On a robot's milling head, something has to join the tool changer's loose half to the post that carries the spindle. Use the tool axis as datum, with x along the spindle.

The changer's face is a hexagon 240 mm across flats, with a 100 mm opening in the middle and M10 threads at (±95, ±45). Stay within x ±148 and y ±120. The post has a round foot, 165 mm across. Six M10 screws on a 130 circle, the first at 30°, come down through that foot and reach 12 mm beyond it.

The cutter pushes sideways with up to 960 N, 233 mm above the changer's face. Coolant and chips are everywhere, and weight counts against the robot's payload. 1,500 a year, the same as the robots.

Two screw patterns that don't match need a flat adapter between them. A 15 mm plate of 6061-T6 is laser-cut, drilled, tapped and tumbled; its faces need no milling.

The thickness comes from the post's screws. They reach 12 mm in, or 1.2 diameters of thread, and the holes are tapped through. The changer's four screws pass down through the plate at a radius of 105. Their 16 mm heads stay about 15 mm clear of the post's foot, so a spanner reaches them with the post in place.

The cutter's push makes 960 N × 0.233 m = 224 N m. Across the 90 mm between the screw rows that is 1.2 kN per screw, which is little for an M10. The outline is a six-sided shape round the screws, 265 by 208 mm, with 15 mm corners.

The model, in CadQuery:

```python
"""Tool plate. z = 0 is the face of the robot's tool flange; the changer's face, on which the plate lies, is at z = 232."""

import cadquery as cq

CLEARANCE = {3: 3.4, 4: 4.5, 5: 5.5, 6: 6.6, 8: 9, 10: 11, 12: 13.5, 16: 17.5, 24: 25}

PLATE_Z = 232
TOOL_PLATE_OUTLINE, TOOL_PLATE_T = [(-125, -70), (-60, -105), (140, -60), (140, 60), (-60, 105), (-125, 70)], 15
TOOL_PLATE_SCREWS = [(-95, -45), (-95, 45), (95, -45), (95, 45)]

plate = (
    cq.Workplane("XY", origin=(0, 0, PLATE_Z))
    .polyline(TOOL_PLATE_OUTLINE)
    .close()
    .extrude(TOOL_PLATE_T)
    .edges("|Z")
    .fillet(15)
)
plate = (
    plate.faces(">Z")
    .workplane(origin=(0, 0, 0))
    .pushPoints(TOOL_PLATE_SCREWS)
    .hole(CLEARANCE[10])
)
plate = (
    plate.faces(">Z")
    .workplane(origin=(0, 0, 0))
    .polarArray(130 / 2, 30, 360, 6)
    .hole(10)
)

result = plate
```
